When a robot rocks backward, a small roller at its tail should meet the floor before the body does. In normal driving it must not touch.

- Axle: a fixed steel pin, 3 mm in diameter, 13.5 mm above the floor and 104 mm behind the drive axle.
- Bracket opening round the roller: 14.6 mm along the pin, 15.4 mm in the direction of travel.
- The front castor, 108 mm ahead of the drive axle, may climb a 6.4 mm sill. The roller must still clear the floor then.
- Load: at worst the robot's whole weight, 64 N, for a moment.
- Hard floors and short carpet, dust, no lubrication.
- 20 a year.

The sill sets the diameter. With the castor 6.4 mm up, the tail sinks 6.4 × 104 / 108 = 6.2 mm, so the axle is 7.3 mm above the floor. A roller of 14 mm, with a radius of 7 mm, just stays clear.

Acetal runs dry on a steel pin and doesn't mark floors, so no bearing or bush is needed. The bore is 3.1 mm for a free fit. Over the 14 mm width, 64 N gives 64 / (3 × 14) = 1.5 MPa on the pin, which is light for acetal.

The width leaves 0.3 mm to the bracket on each side. Both rims have a 0.8 mm chamfer, so that they ride over a carpet's edge instead of digging in. The roller is turned, drilled and parted from bar.

CAD program (FreeCAD, mm):

```python
"""Tail roller. The origin is at its middle, and z runs along the pin."""

import FreeCAD as App
import Part
from FreeCAD import Vector

ROLLER_W = 14
TAIL_D = 14
TAIL_EDGE = 0.8
TAIL_PIN = (3, 20)

d = TAIL_D
edge = TAIL_EDGE
pin = TAIL_PIN

roller = Part.makeCylinder(d / 2, ROLLER_W, Vector(0, 0, -ROLLER_W / 2))
rims = [e for e in roller.Edges if isinstance(e.Curve, Part.Circle)]
roller = roller.makeChamfer(edge, rims)
hole = Part.makeCylinder((pin[0] + 0.1) / 2, ROLLER_W + 2, Vector(0, 0, -ROLLER_W / 2 - 1))

result = roller.cut(hole)
Part.show(result)
```
